- Ends the upward stroke of a robot's quill by meeting a rubber ring under the head.
- It sits on the quill's Ø18 tool shank, against the shoulder where the quill widens to Ø25. The shank is 60 mm long and a gripper needs at least 40 mm of it.
- A circlip, 18 x 1.2, in a groove in the shank holds it from below.
- The rubber ring is Ø38 outside, Ø30.5 inside. When it has given 2.5 mm, a metal rim of Ø28.4 meets the collar.
- The collar then dips into a Ø41 opening.
- The quill turns and lifts at up to 1.1 m/s with 3 kg.
- The collar must not turn on the shank. It is bare, close to the work and to hands.
- 600 a year.

At full speed the 3 kg load alone brings 0.5 x 3 x 1.1² = 1.8 J into the rubber, and the rubber pushes the collar down the shank. Set screws would slip and score the shank, so the circlip takes that push. It lies in a recess 1.5 mm deep and 27 mm wide in the collar's underside, which also shields it at the side.

Six M3 set screws at mid-height only keep the collar from turning.

The outside is 38 mm, the same as the rubber, and clears the opening by 1.5 mm a side. A height of 11 mm has room for screws and recess and leaves 49 mm of shank for the gripper.

It is turned from 303 stainless, which needs no coating that a gripper or a knock could chip. Both outer edges are rounded 1 mm.

CAD program (FreeCAD, mm):

```python
"""Stop collar. Its set screws keep it from turning; a blow on the buffer goes into the circlip under it."""

import FreeCAD as App
import Part
from FreeCAD import Vector

LEAD_IN = 0.5
TOOL_D = 18
STOP_COLLAR_D = 38
STOP_COLLAR_H = 11
STOP_SCREWS = 6
CIRCLIP_ROOM = (27, 1.5)


def disc(d, z0, z1):
    return Part.makeCylinder(d / 2, abs(z1 - z0), Vector(0, 0, min(z0, z1)))


def radial(z, angle=0):
    """A place on the z axis whose own z points outward."""
    turn = App.Rotation(Vector(0, 0, 1), angle) * App.Rotation(Vector(0, 1, 0), 90)
    return App.Placement(Vector(0, 0, z), turn)


room, deep = CIRCLIP_ROOM
collar = disc(STOP_COLLAR_D, 0, STOP_COLLAR_H)
collar = collar.makeFillet(1, [e for e in collar.Edges if isinstance(e.Curve, Part.Circle)])

collar = collar.cut(disc(TOOL_D, -1, STOP_COLLAR_H + 1))
collar = collar.cut(disc(room, -1, deep))
collar = collar.cut(Part.makeCone(room / 2 + 0.3, room / 2, 0.3))
collar = collar.cut(Part.makeCone(TOOL_D / 2, TOOL_D / 2 + LEAD_IN, LEAD_IN, Vector(0, 0, STOP_COLLAR_H - LEAD_IN)))

for k in range(STOP_SCREWS):
    place = radial(STOP_COLLAR_H / 2, k * 360 / STOP_SCREWS)
    collar = collar.cut(disc(3, 1, STOP_COLLAR_D).transformed(place.toMatrix()))

result = collar.removeSplitter()
Part.show(result)
```
